Joins a grinding robot's shoulder to its elbow, on one side only. Datum: J2 axis along x, link up z.
- J2 reducer: face x −150, 330 pilot 4 proud, twelve M20 threads on 220.
- J3 reducer: z 1,100, face x −195, 230 pilot 4 proud, twelve M16 on 150.
- Their screws enter from −x. Round covers: 344 at x −312, six M6 on 322; 250 at x −330, six M6 on 231.
- Stop buffers, steel backs 24 thick, two M8 each. J2: radius 259, ±18° about +z, 46×60, from x −148. J3: radius 205, ±22° about −z, 56×40, from x −181.
- Cable eyes: plane x −364, M8 at y 28 and 72, z 410 and 700.
- Shoulder rim: 610 across, ends at x −145.
- Mastering, with the link upright and the forearm square to it: an 8 mm gauge pin comes down through the shoulder's rim at x −118, y 0. Another, stepped from 16 mm down to 8 mm at the link, comes along x from a 16 mm hole in the elbow, at y 0, z 895.

Peak torque 24 kN m at J2, 12 at J3; a J2 stop takes 1.7 kJ. Grinding dust. Make 20 yearly.

A one-sided link is bent and twisted at once, which calls for a closed box. Ductile iron stands the blows at the stops, and a sand casting gives the hollow shape in one piece. The core is held through the two cover openings, 300 and 212 mm across. The reducer screws go in the same way.

- Walls are 10 mm. Milling the J3 buffers' seats would by itself thin the wall to about 5 mm at their lower corners, near z 850. So the pad behind them is 180 mm wide and reaches down to z 832, 18 mm past the seats. The box narrows from 430 mm at the shoulder to about 280 below the elbow.
- The reducer seats are 35 and 30 mm thick under the screw heads. The rims round them end only 1 mm from the reducers' cases, which turn against them. A sand casting can be out by more than that. So the pattern carries 3 mm of stock on both rims, and they are milled to x −147 and −192 along with the seats.
- At J2 the screws hold 12 × 190 kN × 0.12 × 0.11 m = 30 kN m by friction, above the 24 kN m peak.
- Each pair of buffers bears on a cast lug. A 28 mm pad and a 12 mm web inside the box back it up.
- The cable eyes sit on thickened pads.
- Four 9 mm drain holes go through each hub.
- A curved lip overlaps the shoulder's rim.

CAD program (FreeCAD, mm):

```python
"""Link arm."""

import math
import FreeCAD as App
import Part
from FreeCAD import Vector

PITCH = {3: 0.5, 4: 0.7, 5: 0.8, 6: 1, 8: 1.25, 10: 1.5, 12: 1.75, 16: 2, 20: 2.5, 24: 3}
CLEARANCE = {3: 3.4, 4: 4.5, 5: 5.5, 6: 6.6, 8: 9, 10: 11, 12: 13.5, 16: 17.5, 20: 22, 24: 25}
COUNTERBORE = {4: 8, 5: 10, 6: 11, 8: 15, 10: 18, 12: 20, 16: 26, 20: 33, 24: 52}
DRAFT = 1.5  # degrees, on all sand castings
SLOPE = math.tan(math.radians(DRAFT))
STOCK = 3  # left on cast faces that are machined
EASY = 0.06  # a spigot under its bore
LEAD = 0.5  # lead-in chamfer
GAUGE = (8, 10)  # reamed mastering holes, across and deep: each joint has a pair, which a gauge pin or bridge lines up at its zero
X, Y, Z = Vector(1, 0, 0), Vector(0, 1, 0), Vector(0, 0, 1)


def pos(x, y=0, z=0):
    return App.Placement(Vector(x, y, z), App.Rotation())


def turn(axis, angle):
    return App.Placement(Vector(0, 0, 0), App.Rotation(axis, angle))


ALONG_X = turn(Y, 90)
FLIP = turn(X, 180)


def tap_drill(m):
    return round(m - PITCH[m] + 0.001, 1)


def run_out(m):
    """How far the tap drill goes beyond a blind thread."""
    return round(1.7 * PITCH[m], 1)


def polar(d, count):
    """Places on a circle of diameter d."""
    return [turn(Z, k * 360 / count) * pos(d / 2) for k in range(count)]


class Bolts:
    """A screwed joint. Each place lies in the joint face, with z toward the head."""

    def __init__(self, places, m, grip, length):
        self.places, self.m, self.grip, self.length = places, m, grip, length

    def at(self, *frames):
        return Bolts([f * p for f in frames for p in self.places], self.m, self.grip, self.length)

    @property
    def depth(self):
        return self.length - self.grip + 1.5 * PITCH[self.m]


LINK_LENGTH = 1100


class Reducer:
    """A two-stage cycloidal reducer; z runs in from the output face"""

    def __init__(self, output, output_bolts):
        self.output, self.output_bolts = output, output_bolts

    @property
    def circle(self):
        return 2 * self.output_bolts.places[0].Base.Length


PILOT = 3  # how far an output stands in its recess
J2_GEAR = Reducer(330, Bolts(polar(220, 12), 20, 35, 65).at(FLIP))
J3_GEAR = Reducer(230, Bolts(polar(150, 12), 16, 30, 55).at(FLIP))
J2_FACE = -150
J3_FACE = -195
J2_AT = pos(J2_FACE) * ALONG_X  # in the shoulder and on the link
J3_AT = pos(J3_FACE) * ALONG_X  # in the elbow
BUFFER_BACK, BUFFER_LONG = 24, 70  # a buffer's steel back and its polyurethane
BUFFER_HALF = (BUFFER_BACK + BUFFER_LONG) / 2


class Stop:
    """Two buffers bear on the sides of a lug of the link, and meet two cast abutments of the next piece."""

    def __init__(self, hub, radius, splay, wide, high, screw):
        self.hub = hub  # on the joint's axis, in the buffers' seats; x points to the lug
        self.radius, self.splay, self.wide, self.high, self.screw = radius, splay, wide, high, screw

    def frame(self, side):
        """The middle of a buffer; x points the way it strikes."""
        return self.hub * turn(Z, side * self.splay) * pos(self.radius) * turn(Z, 90 * side)

    @property
    def lug(self):
        return self.hub * pos(self.radius)

    @property
    def buffers(self):
        return [self.frame(side) for side in (-1, 1)]

    @property
    def bolts(self):
        places = [pos(BUFFER_BACK / 2 - BUFFER_HALF, side * self.wide / 4) for side in (-1, 1)]
        return Bolts(places, 8, self.high - 10, self.screw)


LINK_TOP = pos(0, 0, LINK_LENGTH)
J2_STOP = Stop(pos(-148) * ALONG_X * turn(Z, 180), 259, 18, 46, 60, 65)  # takes 1.7 kJ in 25 mm
J3_STOP = Stop(LINK_TOP * pos(-181) * ALONG_X, 205, 22, 56, 40, 45)
STOPS = (J2_STOP, J3_STOP)
DRAIN = 9
J2_GAUGE_X = -118
LINK_ROWS = [(0, -318, -153, -215, 215, 30), (110, -350, -153, -208, 208, 28), (310, -360, -153, -184, 184, 26), (570, -360, -153, -156, 156, 26),
             (780, -356, -153, -141, 141, 26), (920, -346, -199, -140, 140, 26), (LINK_LENGTH, -335, -199, -145, 145, 26)]
LINK_PART, LINK_WALL = -255, 10
GATE_PAD = pos(LINK_PART, 0, LINK_LENGTH + LINK_ROWS[-1][4] + 1)  # where the gate is milled off
GATE_PAD_SIZE = (24, 60)
LINK_HUBS = [(J2_GEAR, J2_AT, -312, 300, 344, Bolts(polar(322, 6), 6, 3, 16)), (J3_GEAR, LINK_TOP * J3_AT, -330, 212, 250, Bolts(polar(231, 6), 6, 3, 16))]
HUB_RELIEF, HUB_DRAINS = 6, [hub[1] * p for hub in LINK_HUBS for p in polar(hub[0].circle - 70, 4)]
COVER_RING = 12  # thick, under each cover and tapped through
LUG_PAD, LUG_WEB = (150, 28), (12, 70)  # inside the link, under each lug
J3_PAD_MORE = 30  # the J3 pad is wider and reaches lower by this, as its buffers' seats cut into the sloping wall
BUFFER_CUT = (36, 40, 6)  # the milled seat and side of a lug: long, wider than the buffer by, corner radius
LIP_R, LIP_SPAN, LIP_T, LIP_X = 319, 56, 14, -135  # overlaps the rim of the shoulder
EYE_T = 3
EYE_W = 90
EYE_FOOT = 34
EYE_BOLTS = Bolts([pos(-22, -20), pos(22, -20)], 8, EYE_T, 16)
LINK_PAD_X = -364
LINK_EYES = [pos(LINK_PAD_X, 50, s) * turn(Y, -90) * turn(Z, -90) for s in (430, 720)]
GAUGES = [pos(J2_GAUGE_X, 0, J2_STOP.radius + J2_STOP.wide / 2 - 1), J3_STOP.lug * pos(0, 0, J3_STOP.high - STOCK)]


def put(shape, place):
    return shape.transformed(place.toMatrix())


def rods(places, d, z0, z1):
    """A cylinder along the z of each place."""
    return [put(Part.makeCylinder(d / 2, z1 - z0, Vector(0, 0, z0)), place) for place in places]


def rounded(points, radii):
    """A polygon with rounded corners."""
    corners = []
    for a, b, d, r in zip(points[-1:] + points[:-1], points, points[1:] + points[:1], radii):
        if r:
            back, on = (a - b).normalize(), (d - b).normalize()
            half = back.getAngle(on) / 2
            middle = (back + on).normalize()
            reach = r / math.tan(half)
            corners.append((b + back * reach, b + middle * (r / math.sin(half) - r), b + on * reach))
        else:
            corners.append((b,))
    edges = []
    for corner, following in zip(corners, corners[1:] + corners[:1]):
        if len(corner) == 3:
            edges.append(Part.Arc(*corner).toShape())
        edges.append(Part.makeLine(corner[-1], following[0]))
    return Part.Wire(edges)


def rectangle(w, h, z, r):
    points = [Vector(x * w / 2, y * h / 2, z) for x, y in ((-1, -1), (1, -1), (1, 1), (-1, 1))]
    return rounded(points, [r] * 4)


def block(place, w, h, z0, z1, r=0, taper=0):
    """A rounded rectangle, extruded from z0 to z1 of the place."""
    outline = rectangle(w, h, z0, r)
    if taper:
        less = (z1 - z0) * math.tan(math.radians(taper))
        solid = Part.makeLoft([outline, rectangle(w - 2 * less, h - 2 * less, z1, max(r - less, 0))], True, True)
    else:
        solid = Part.Face(outline).extrude(Vector(0, 0, z1 - z0))
    return put(solid, place)


def boss(place, d, z0, z1):
    """A cast boss, d across at its end z1, with draft."""
    long = abs(z1 - z0)
    return put(Part.makeCone(d / 2 + long * 2 * SLOPE, d / 2, long, Vector(0, 0, z0), Vector(0, 0, 1 if z1 > z0 else -1)), place)


def seat(place, d, depth):
    """A bored seat, depth high above the place, with a lead-in at its mouth."""
    bore = Part.makeCylinder(d / 2, depth - LEAD)
    lead = Part.makeCone(d / 2, d / 2 + LEAD, LEAD, Vector(0, 0, depth - LEAD))
    return [put(bore, place), put(lead, place)]


def tap(bolts, depth=None):
    """Tapped holes: the thread at its major diameter, and the tap drill's run-out."""
    depth = depth or bolts.depth
    return rods(bolts.places, bolts.m, -depth, 0) + rods(bolts.places, tap_drill(bolts.m), -depth - run_out(bolts.m), 0)


def clear(bolts, sink):
    """Clearance holes, counterbored so far above the heads' seat."""
    return rods(bolts.places, CLEARANCE[bolts.m], -1, bolts.grip + 1) + rods(bolts.places, COUNTERBORE[bolts.m], bolts.grip, bolts.grip + sink)


def section(row, part):
    """A rounded box section, drafted to both sides of the parting x = part."""
    s, x0, x1, v0, v1, r = row
    a, b = SLOPE * (part - x0), SLOPE * (x1 - part)
    points = [(part, v1), (x0, v1 - a), (x0, v0 + a), (part, v0), (x1, v0 + b), (x1, v1 - b)]
    return rounded([Vector(x, v, s) for x, v in points], [0, r, r, 0, r, r])


def faired(rows, count):
    """Rows on curves that pass through the given ones without overshooting, closer together at the ends."""
    rates = [[(v - u) / (b[0] - a[0]) for u, v in zip(a, b)] for a, b in zip(rows, rows[1:])]
    slopes = [rates[0], *([2 * p * q / (p + q) if p * q > 0 else 0 for p, q in zip(a, b)] for a, b in zip(rates, rates[1:])), rates[-1]]
    for i in range(count):
        u = i / (count - 1)
        s = rows[0][0] + (rows[-1][0] - rows[0][0]) * (0.4 * u + 0.3 * (1 - math.cos(math.pi * u)))
        k = max(j for j in range(len(rows) - 1) if rows[j][0] <= s)
        h = rows[k + 1][0] - rows[k][0]
        t = (s - rows[k][0]) / h
        yield [(1 + 2 * t) * (1 - t) ** 2 * a + t * (1 - t) ** 2 * h * p + t * t * (3 - 2 * t) * b + t * t * (t - 1) * h * q for a, b, p, q in zip(rows[k], rows[k + 1], slopes[k], slopes[k + 1])]


def inset(rows, wall):
    return [(s, x0 + wall, x1 - wall, v0 + wall, v1 - wall, max(r - wall, 6)) for s, x0, x1, v0, v1, r in rows]


def hull(rows, part, count):
    """A smooth body through the rows."""
    return Part.makeLoft([section(row, part) for row in faired(rows, count)], True, False, False, 8)


def pad(place, w, h, z0, z1):
    """A cast pad that lies across the parting x = 0 of its place, drafted to both sides."""
    return [block(place * pos(0, 0, (z0 + z1) / 2) * turn(Y, 90 * side), z1 - z0, h, 0, w / 2, taper=3) for side in (1, -1)]


def barrel(row, way, part):
    """The round end of the link: half of its section, swept half a turn about the joint."""
    s, x0, x1, _, v1, r = row
    a, b = SLOPE * (part - x0), SLOPE * (x1 - part)
    points = [(part, v1), (x0, v1 - a), (x0, 0), (x1, 0), (x1, v1 - b)]
    half = Part.Face(rounded([Vector(x, v, s) for x, v in points], [0, r, 0, 0, r]))
    return half.revolve(Vector(0, 0, s), Vector(way, 0, 0), 180)


def link_shell(rows):
    return hull(rows, LINK_PART, 22).fuse([barrel(rows[0], -1, LINK_PART), barrel(rows[-1], 1, LINK_PART)])


def lug_outline(stop, z, grow=0):
    """A wedge between the two buffers' backs, with stock on its sides."""
    splay = math.radians(stop.splay)
    side = [(r, (r * math.sin(splay) - BUFFER_HALF + STOCK + grow) / math.cos(splay))
            for r in (stop.radius - stop.wide / 2 + 5 - grow, stop.radius + stop.wide / 2 - 3 + grow)]
    points = [(r, -y) for r, y in side] + side[::-1]
    return rounded([Vector(x, y, z) for x, y in points], [2 + grow] * 4)


def lug(stop):
    top, long = stop.high - STOCK, stop.high + 21
    foot = lug_outline(stop, top - long, long * math.tan(math.radians(2)))
    return put(Part.makeLoft([foot, lug_outline(stop, top)], True, True), stop.hub)


def lip_outline(t, z):
    """A slot along an arc, with round ends."""
    end = math.radians(LIP_SPAN / 2)

    def on(r, angle):
        return Vector(r * math.cos(angle), r * math.sin(angle), z)

    outer, inner = LIP_R + t / 2, LIP_R - t / 2
    tip = on(LIP_R, end) + Vector(-math.sin(end), math.cos(end), 0) * (t / 2)
    other_tip = Vector(tip.x, -tip.y, z)
    return Part.Wire([Part.Arc(on(outer, -end), on(outer, 0), on(outer, end)).toShape(),
                      Part.Arc(on(outer, end), tip, on(inner, end)).toShape(),
                      Part.Arc(on(inner, end), on(inner, 0), on(inner, -end)).toShape(),
                      Part.Arc(on(inner, -end), other_tip, on(outer, -end)).toShape()])


def link_body():
    added, reliefs = [], []
    for gear, place, *_ in LINK_HUBS:
        added.append(boss(place, gear.output + 18 - 6 * (gear is J3_GEAR), -10, PILOT + STOCK))
        reliefs.append(boss(place, gear.circle - 44, PILOT + STOCK + 1, -HUB_RELIEF))
    for stop in STOPS:
        added.append(lug(stop))
        for buffer in stop.buffers:
            added.append(block(buffer * pos(BUFFER_BACK / 2 - BUFFER_HALF - 2), BUFFER_BACK + 8, stop.wide + 4, -24, STOCK, 4, taper=3))
    lip_high = LIP_X - LINK_ROWS[0][2] + 2
    lip = Part.makeLoft([lip_outline(LIP_T, 0), lip_outline(LIP_T - 2 * lip_high * math.tan(math.radians(3)), lip_high)], True, True)
    added.append(put(lip, pos(LINK_ROWS[0][2] - 2) * ALONG_X * turn(Z, 180)))
    for eye in LINK_EYES:
        added.append(block(eye * pos(0, -14), EYE_W + 10, EYE_FOOT + 16, -14, STOCK, 8, taper=3))
    added += pad(GATE_PAD, *GATE_PAD_SIZE, -9, STOCK)
    return link_shell(LINK_ROWS).fuse(added).cut(reliefs)


def link_room():
    """The hollow, with its two openings"""
    room = link_shell(inset(LINK_ROWS, LINK_WALL))
    for gear, place, face, opening, cover, _ in LINK_HUBS:
        face -= place.Base.x
        room = room.cut([boss(place, gear.output + 4, 10, -gear.output_bolts.grip - STOCK),
                         boss(place, cover + 20, face - 60, face + COVER_RING)])
        room = room.fuse(rods([place], opening, face - 50, face + 30)
                         + rods([place], cover + 2 - 2 * STOCK, face - 60, face - STOCK)
                         + rods([place], gear.circle - 44, -60, -HUB_RELIEF - LINK_WALL))
    room = room.cut([block(eye * pos(0, -18), EYE_W, EYE_FOOT, -24, 0, 8) for eye in LINK_EYES])
    for stop in STOPS:
        more = J3_PAD_MORE * (stop is J3_STOP)
        room = room.cut(block(stop.lug * pos(more / 2), stop.wide + 10 + more, LUG_PAD[0] + more, -LUG_PAD[1], LINK_WALL, 12))
        room = room.cut(block(stop.lug, LUG_WEB[0], 500, -LUG_WEB[1], 0))
    return room


def cover_at(hub):
    """The seat of a hub's cover, z outward."""
    return hub[1] * pos(0, 0, hub[2] - hub[1].Base.x) * FLIP


link = link_body().cut(link_room())
for hub in LINK_HUBS:
    gear, place, _, _, cover, bolts = hub
    link = link.cut(rods([place], gear.output + 30, PILOT, PILOT + 2 * STOCK))  # the rim, milled as it ends 1 mm from the reducer's case
    link = link.cut(seat(place, gear.output + EASY, PILOT))
    link = link.cut(rods([cover_at(hub)], cover + 2, 0, 60))
    link = link.cut(clear(gear.output_bolts.at(place), 2 * STOCK))
    link = link.cut(tap(bolts.at(cover_at(hub)), COVER_RING + 1))
link = link.cut(rods(HUB_DRAINS, DRAIN, -30, 0))
link = link.cut([block(eye * pos(0, -14), EYE_W + 20, EYE_FOOT + 26, 0, 2 * STOCK) for eye in LINK_EYES])
link = link.cut(rods([GATE_PAD], 2 * GATE_PAD_SIZE[1], 0, 2 * STOCK))
link = link.cut(tap(EYE_BOLTS.at(*LINK_EYES)))
for stop in STOPS:
    long, wider, corner = BUFFER_CUT
    link = link.cut([block(buffer * pos(long / 2 - BUFFER_HALF), long, stop.wide + wider, 0, stop.high, corner) for buffer in stop.buffers])
    link = link.cut(tap(stop.bolts.at(*stop.buffers)))
link = link.cut(rods(GAUGES, GAUGE[0], -GAUGE[1], STOCK))

result = link
Part.show(result)
```
